A belt-driven arm link needs a cover against splashed water and slurry; 400 are made yearly. The link's top face, height 0, is 85 mm wide with round ends about the elbow axis (x = 0) and the wrist axis (x = 175), and carries an O-ring, on a radius of 27.7 mm about the elbow and 37.7 mm about the wrist. It has nine M3 threads 38 mm off the centre line and round the elbow, and six M2 threads 40.2 mm off it and round the wrist. At the elbow a 38 mm pulley reaches height 0. At the wrist a 62 mm hub turns through the cover and needs a lip seal, 69 mm outside and 3.5 mm high. Over that hub turns a cap, 84 mm outside, with a skirt of 75 mm bore that comes down to height 2; its ceiling is at height 6. With the cap in place, a fitter must reach a belt tensioner near x = 88, y = 13, whose screw head stands up to height 1. A 52 × 34 × 1.5 mm door with four M2 screws, 45 × 27 mm apart and centred at x = 88, y = 9, closes that way. Under those screws the link is hollow, and its belt passes no nearer than 6 mm to their axes.

The cover has to seal flat on the link, yet pass under a turning cap. It is milled from 10 mm 6061 plate, and is 5 mm thick over most of its length, which leaves depth for the door and its O-ring.

From x = 131 on it steps down to 1.5 mm, so the cap's skirt turns 0.5 mm above it. Inside the skirt a 73 mm rim stands at full height, with 1 mm of air round it and above it. Rim and skirt form a labyrinth, and the lip seal sits behind it in a recess of the rim.

The door lies flush in its own seat over a 40 × 22 mm opening. Under its M2 threads four bosses hang 3 mm down, so the threads end blind and water can't follow the screws inside.

A recess under the elbow end, 44 mm wide and 1.5 mm deep, gives the pulley headroom. The upper edge is chamfered 0.8 mm as far as x = 131. The thin end's edge has a 0.3 mm chamfer: left sharp, it would keep only 0.06 mm of metal beside the M2 countersinks, a sliver that would break off. The countersinks run into the chamfer 0.12 mm below the top, and meet it at a right angle.

CAD program (FreeCAD, mm):

```python
"""Upper link lid."""

import math
import FreeCAD as App
import Part
from FreeCAD import Vector

LINK = 175
PITCH = {2: 0.4, 2.5: 0.45, 3: 0.5, 4: 0.7, 5: 0.8, 6: 1, 10: 1}
CLEARANCE = {2: 2.4, 2.5: 2.9, 3: 3.4, 4: 4.5, 5: 5.5, 6: 6.6}
CORD_GAP = 1.2
CORD_GROOVE = 2
SEAL_W = 3.5
SEAL_H = 3.5
SHOULDER_R, ELBOW_R = 55, 42.5
UPPER_LID_T = 5
SHELL_EDGE = 0.8
LID_END = 131
LID_STEP_T = 1.5
LID_STEP_EDGE = 0.3  # takes off the sliver beside the M2 countersinks
LID_SCREW_XS = (22, 72, 122)
LID_SCREW_INSET = 4.5
LID_STEP_SCREW_X = 150
IDLER_COVER, IDLER_COVER_T, IDLER_COVER_Y, IDLER_COVER_CORNER, IDLER_OPENING, IDLER_RING = (52, 34), 1.5, 9, 3.5, (40, 22), (45, 27)
LID_BOSS_D, LID_BOSS_H = 6, 3  # under the lid; the door's threads end blind in them
LID_ROOM_D = 44
LID_ROOM_H = 1.5
IDLER_X = 88
WRIST_HUB_D = 62
WRIST_LIP_D = 73
LID_END_R = 40.2


def polar(radius, angle, centre=(0, 0)):
    return centre[0] + radius * math.cos(math.radians(angle)), centre[1] + radius * math.sin(math.radians(angle))


def corners(width, depth, centre=(0, 0)):
    return [(centre[0] + i * width / 2, centre[1] + j * depth / 2) for i in (-1, 1) for j in (-1, 1)]


def lid_holes(root_r):
    r = root_r - LID_SCREW_INSET
    return [polar(r, a) for a in (120, 180, 240)] + [(x, side * r) for x in LID_SCREW_XS for side in (1, -1)]


UPPER_LID_HOLES = lid_holes(ELBOW_R)
LID_END_HOLES = [polar(LID_END_R, a, (LINK, 0)) for a in range(-90, 91, 60)] + [(LID_STEP_SCREW_X, side * LID_END_R) for side in (1, -1)]
IDLER_COVER_AT = (IDLER_X, IDLER_COVER_Y)
IDLER_COVER_SCREWS = corners(*[side - 2 * IDLER_COVER_CORNER for side in IDLER_COVER], IDLER_COVER_AT)


def disc(d, z0, z1, at=(0, 0)):
    return Part.makeCylinder(d / 2, z1 - z0, Vector(at[0], at[1], z0))


def rounded(size, radius, z0, z1, centre=(0, 0)):
    width, depth = size
    box = Part.makeBox(width, depth, z1 - z0, Vector(centre[0] - width / 2, centre[1] - depth / 2, z0))
    upright = [e for e in box.Edges if abs(e.CenterOfMass.z - (z0 + z1) / 2) < 0.01]
    return box.makeFillet(radius, upright)


def oblong(size, z0, z1, at=(0, 0)):
    """A slot along X, by its overall length and width."""
    r = size[1] / 2
    half = size[0] / 2 - r
    x, y = at
    a, b = Vector(x - half, y - r, z0), Vector(x + half, y - r, z0)
    c, d = Vector(x + half, y + r, z0), Vector(x - half, y + r, z0)
    outline = Part.Wire([
        Part.LineSegment(a, b).toShape(),
        Part.Arc(b, Vector(x + half + r, y, z0), c).toShape(),
        Part.LineSegment(c, d).toShape(),
        Part.Arc(d, Vector(x - half - r, y, z0), a).toShape(),
    ])
    return Part.Face(outline).extrude(Vector(0, 0, z1 - z0))


def drill(points, z, d, depth, point=False):
    tools = [disc(d, z - depth, z, at) for at in points]
    if point:
        h = 0.3 * d
        tools += [Part.makeCone(0, d / 2, h, Vector(x, y, z - depth - h)) for x, y in points]
    return tools


def tap(points, z, thread, depth, run_out=3):
    """A blind thread, with its core hole so many pitches deeper."""
    return drill(points, z, thread, depth) + drill(points, z, thread - PITCH[thread], depth + run_out * PITCH[thread], point=True)


def countersink(points, z, thread, depth):
    h = 0.62 * thread
    cones = [Part.makeCone(thread / 2, 1.12 * thread, h, Vector(x, y, z - h)) for x, y in points]
    return cones + drill(points, z, CLEARANCE[thread], depth)


def ring_groove(size, at, z, width=CORD_GROOVE, depth=CORD_GAP):
    """An O-ring's groove along the edge of an outline, sunk into a face that looks up."""
    outer = oblong([side + width for side in size], z - depth, z, at)
    inner = oblong([side - width for side in size], z - depth, z, at)
    return outer.cut(inner)


lid = oblong((LINK + 2 * ELBOW_R, 2 * ELBOW_R), 0, UPPER_LID_T, (LINK / 2, 0))
lid = lid.makeChamfer(SHELL_EDGE, [e for e in lid.Edges if e.CenterOfMass.z > UPPER_LID_T - 0.01])
# The thin end, with a smaller chamfer of its own
end = Part.makeBox(LINK + SHOULDER_R - LID_END, 2 * SHOULDER_R, UPPER_LID_T, Vector(LID_END, -SHOULDER_R, 0))
thin = oblong((LINK + 2 * ELBOW_R, 2 * ELBOW_R), 0, LID_STEP_T, (LINK / 2, 0))
thin = thin.makeChamfer(LID_STEP_EDGE, [e for e in thin.Edges if e.CenterOfMass.z > LID_STEP_T - 0.01])
lid = lid.cut(end).fuse(thin.common(end)).removeSplitter()

# The wrist seal's housing under the cap, head room for the pulley at the elbow, and the door's seat
wrist = (LINK, 0)
lid = lid.fuse(disc(WRIST_LIP_D, 0, UPPER_LID_T, wrist)).removeSplitter()
lid = lid.cut(disc(WRIST_HUB_D + 1, 0, UPPER_LID_T, wrist))
lid = lid.cut(disc(WRIST_HUB_D + 2 * SEAL_W, UPPER_LID_T - SEAL_H, UPPER_LID_T, wrist))
lid = lid.cut(countersink(LID_END_HOLES, LID_STEP_T, 2, LID_STEP_T))
lid = lid.cut(countersink(UPPER_LID_HOLES, UPPER_LID_T, 3, UPPER_LID_T))
lid = lid.cut(disc(LID_ROOM_D, 0, LID_ROOM_H))
ledge = UPPER_LID_T - IDLER_COVER_T
lid = lid.cut(rounded([side + 0.6 for side in IDLER_COVER], IDLER_COVER_CORNER, ledge, UPPER_LID_T, IDLER_COVER_AT))
lid = lid.cut(oblong(IDLER_OPENING, 0, ledge, IDLER_COVER_AT))
lid = lid.cut(ring_groove(IDLER_RING, IDLER_COVER_AT, ledge))
lid = lid.fuse([disc(LID_BOSS_D, -LID_BOSS_H, 0, at) for at in IDLER_COVER_SCREWS]).removeSplitter()
lid = lid.cut(tap(IDLER_COVER_SCREWS, ledge, 2, 4.2, run_out=2))

result = lid.removeSplitter()
Part.show(result)
```
